Lab staff change syringes with bare or gloved fingers, and this thumb piece locks the plunger to its carriage. It must need no tool.

Datum: the plunger's axis at the top of its button, z up, mm. The button is 8 across and lies in a slot, 4 high, in an aluminium carriage. The slot's roof is at z 1 and the carriage's top at z 10, with an M5 thread between them. The button must be held without play while the plunger is driven with up to 21 N either way.

On the carriage's top lies a sensor plate, 0.8 thick, which comes within 4.1 of the axis. The head of its screw reaches z 12.4 and comes within 5.4 of the axis. Above that the space is free to z 45.

Solvents get on it daily, and it is undone perhaps once a week. 800 a year, one to a machine.

The tip has to clamp the button before the head touches anything. The stud is therefore 11.5 mm long, which leaves the head 1.5 mm above the carriage and 0.7 mm above the sensor plate.

The head is 10 mm across, the most that passes the neighbouring screw with some clearance (0.4 mm). It is 5.5 mm high and knurled, so that gloved fingers can grip it.

The M5 thread runs 9.5 mm from the tip and ends in an undercut, 3.8 mm across and 2 mm wide. The threading tool can run out there, and the thread still reaches through all but the last 0.5 mm of the carriage's. The tip is chamfered to a flat 3.8 mm across, which starts easily in the thread and presses on the middle of the button.

It is turned from 303 stainless bar in one chucking: the steel stands the solvents and is less apt to gall in the aluminium carriage than an aluminium nut would be.

CAD program (build123d, mm):

```python
"""Plunger nut. Its tip clamps the plunger's button. The head is to be knurled, 10 across the finished knurl; knurl and thread are not drawn."""

from build123d import *

BUTTON_Z = 226
BUTTON_H = 3
CARRIAGE_TOP = 239
NUT_STUD = CARRIAGE_TOP + 1.5 - BUTTON_Z - BUTTON_H


def outline(points):
    """Corners as (x, y), or as (x, y, radius)."""
    with BuildSketch() as sketch:
        Polygon(*[p[:2] for p in points], align=None)
        for x, y, radius in [p for p in points if len(p) == 3]:
            fillet(sketch.vertices().sort_by_distance((x, y))[0], radius)
    face = sketch.face()
    return face if face.normal_at().Z > 0 else -face


def corners(x0, x1, y0, y1):
    return [(x0, y0), (x1, y0), (x1, y1), (x0, y1)]


def turned(profile, points=((0, 0),), plane=Plane.XY, mode=Mode.ADD):
    """A profile of (radius, height), or a face, revolved about the plane's normal at each point."""
    solid = Solid.revolve(Plane.XZ * (profile if isinstance(profile, Face) else outline(profile)), 360, Axis.Z)
    add([plane.location * Pos(x, y) * solid for x, y in points], mode=mode)


NUT_D, NUT_H, NUT_GROOVE = 10, NUT_STUD + 5.5, (1.9, 3, NUT_STUD - 2, NUT_STUD)
NUT_FOOT = [(1.9, 0), (2.5, 0.6), (2.5, NUT_STUD), (NUT_D / 2 - 0.4, NUT_STUD), (NUT_D / 2, NUT_STUD + 0.4)]
NUT_HEAD = [(NUT_D / 2, NUT_H - 0.4), (NUT_D / 2 - 0.4, NUT_H)]

with BuildPart() as nut:
    turned([(0, 0), *NUT_FOOT, *NUT_HEAD, (0, NUT_H)])
    turned(corners(*NUT_GROOVE), mode=Mode.SUBTRACT)

result = nut.part
```
